Please design the spacer that sets how far a toy's crank discs run from its body wall. A pupil pushes it by hand onto the motor shaft, then adds two discs against it.

Datum: the shoulder on the shaft where its flats begin, counting outward. The shaft is 5.4 mm across and 3.6 mm over two flats, and ends at 7.9 mm. The wall's inner face is at −0.5 mm. The wall is sheet wood, nominally 3 mm but anywhere from 2.7 to 3, with a 16 mm hole round the shaft. The discs must clear its outer face by 0.5 mm with any batch of sheet.

The crank pin is a 2.9 mm screw, 6 mm from the axis on the side that a flat faces. Its tip can stand 1.4 mm out of the inner disc, toward the wall.

The shaft stalls at 0.04 N m. We need 40,000 a year.

If the hub is cut from the wall's own sheet, the running gap looks after itself. Both have the same thickness, and the shoulder stands 0.5 mm outside the wall's inner face, so the discs end up 0.5 mm off the outer face at 2.7 mm as at 3. So it is 3 mm plywood, laser cut.

The outline is a 10 mm circle with two flats 8 mm apart, parallel to the shaft's. The screw's near side is 6 − 1.45 = 4.55 mm from the axis, and a flat at 4 mm lets its tip pass by 0.55 mm. A full circle of 5 mm radius would be hit. In the 16 mm hole the hub has at least 3 mm all round.

The bore is 0.1 mm larger than the shaft and slides on. Two small ribs on its round ends are 0.15 mm tight each and hold it there, while the flats carry the torque. At least 2.1 mm of wood surrounds the bore. The flat outer face takes glue for the disc.

The model, in build123d:

```python
"""Crank hub. The crank's innermost layer, within the side plate's hole. It sets the discs' running gap."""

from build123d import *

PLY = 3  # basswood three-ply at its nominal size; such sheet measures 2.7 to 3
RIB_H = 0.15
SHAFT_D = 5.4
SHAFT_FLATS = 3.6
HUB_D, HUB_FLATS = 10, 8  # the hub's flats leave room for the crank screw's tip
BORE_PLAY, BORE_RIB_R = 0.1, 0.5  # the bore slides on the shaft, and only its two ribs are tight


def flatted(diameter, flats):
    """A circle with two flats, which face along x."""
    with BuildSketch() as section:
        Circle(diameter / 2)
        Rectangle(flats, 2 * diameter, mode=Mode.INTERSECT)
    return section.sketch


def crank_bore():
    """For the TT shaft, 5.4 x 3.6. The flats carry the torque; a crush rib on each round end, led in by the shaft's chamfer, holds it on.
    A thumb presses one layer home with 10 to 30 N."""
    slide = flatted(SHAFT_D + BORE_PLAY, SHAFT_FLATS + BORE_PLAY)
    with BuildSketch() as bore:
        add(slide)
        with GridLocations(0, SHAFT_D + 2 * (BORE_RIB_R - RIB_H), 1, 2):
            Circle(BORE_RIB_R, mode=Mode.SUBTRACT)
    return bore.sketch


outline, bore = flatted(HUB_D, HUB_FLATS), crank_bore()
with BuildPart() as hub:
    with BuildSketch():
        add(outline)
        add(bore, mode=Mode.SUBTRACT)
    extrude(amount=PLY)

result = hub.part
```
